Link a servo to the elevator of a small airplane.

- Datum: centre of the hole in the servo's arm, at half the arm's thickness. The arm is 1.5 mm thick, the hole 1.6 mm, and the arm swings in a level plane at 13 mm radius.
- The elevator's ball is 88.5 mm aft of the datum and 6.25 mm lower, with both at neutral. It moves about 5 mm each way.
- A ball link screws onto the rod's end. It measures 16 mm from the ball's centre to its mouth and takes 8 mm of M1.4 × 0.3 thread at the nominal length; its threaded bore is 9.5 mm deep.
- The rod must stay in the arm without a separate clip, and its length must be adjustable.
- A jammed elevator loads it with 16 N, push or pull.
- Outdoors, damp grass. 6,000 a year.

Buckling sets the wire. Over 89 mm, a 1.4 mm steel wire with pinned ends buckles at π² × 190,000 × 0.189 / 89² = 45 N, nearly three times the 16 N load. A 1.0 mm wire would give way at about 12 N.

A Z-bend hooks the rod into the arm, so no clip is needed. The crank is 6.6 mm between wire centres, with bends of 2.8 mm centre-line radius, or 1.5 diameters inside. That is gentle enough for hard 301 wire. The offset of 3.3 mm adds 16 × 3.3 = 53 N mm, about 200 MPa, which spring steel carries.

From the bend the rod falls 6° toward the ball and runs 81 mm. The last 10 mm are threaded: 8 mm for the link and 2 mm for adjustment. The link can go 1.5 mm further on before the rod meets the end of its bore. Stainless wire, blackened, suits wet grass.

The part in CadQuery (millimetres):

```python
"""Elevator rod."""

import math
import cadquery as cq

TAIL_Z = 48
ELEVATOR_Y = 588
HORN_EYE = (9.5, 14)
LINK_L = 16
LINK_GRIP = 8
ROD_D, ROD_BEND, ROD_STEP, ROD_TAIL = 1.4, 2.8, 3.3, 6  # spring wire, so the Z-bend's inside radius is 1.5 diameters
ARM_T, ARM_TOP = 1.5, 15
ELEVATOR_SERVO = (509, 54)  # y of its axis, z of its ears

ARM_Z = ARM_TOP - ARM_T / 2


def linkage():
    """The rod's drop and its length from the bend to the ball."""
    servo_y, servo_z = ELEVATOR_SERVO
    run_y = ELEVATOR_Y + HORN_EYE[0] - servo_y
    run_z = TAIL_Z + HORN_EYE[1] - (servo_z + ARM_Z) - ROD_STEP
    return math.degrees(math.atan2(-run_z, run_y)), math.hypot(run_y, run_z)


TAIL_ROD_RUN = linkage()


def pushrod(drop, reach):
    """A pushrod: its Z-bend hooks into the servo arm, and its threaded end screws into the ball link."""
    length = reach - LINK_L + LINK_GRIP
    along, down = math.cos(math.radians(drop)), math.sin(math.radians(drop))
    setback = ROD_BEND * math.tan(math.radians(90 + drop) / 2)  # from the upper corner to the ends of its bend
    path = (
        cq.Workplane("YZ")
        .moveTo(-ROD_TAIL, -ROD_STEP)
        .lineTo(-ROD_BEND, -ROD_STEP)
        .tangentArcPoint((0, ROD_BEND - ROD_STEP), relative=False)
        .lineTo(0, ROD_STEP - setback)
        .tangentArcPoint((setback * along, ROD_STEP - setback * down), relative=False)
        .lineTo(length * along, ROD_STEP - length * down)
    )
    return cq.Workplane("XZ", origin=(0, -ROD_TAIL, -ROD_STEP)).circle(ROD_D / 2).sweep(path)


result = pushrod(*TAIL_ROD_RUN)
```
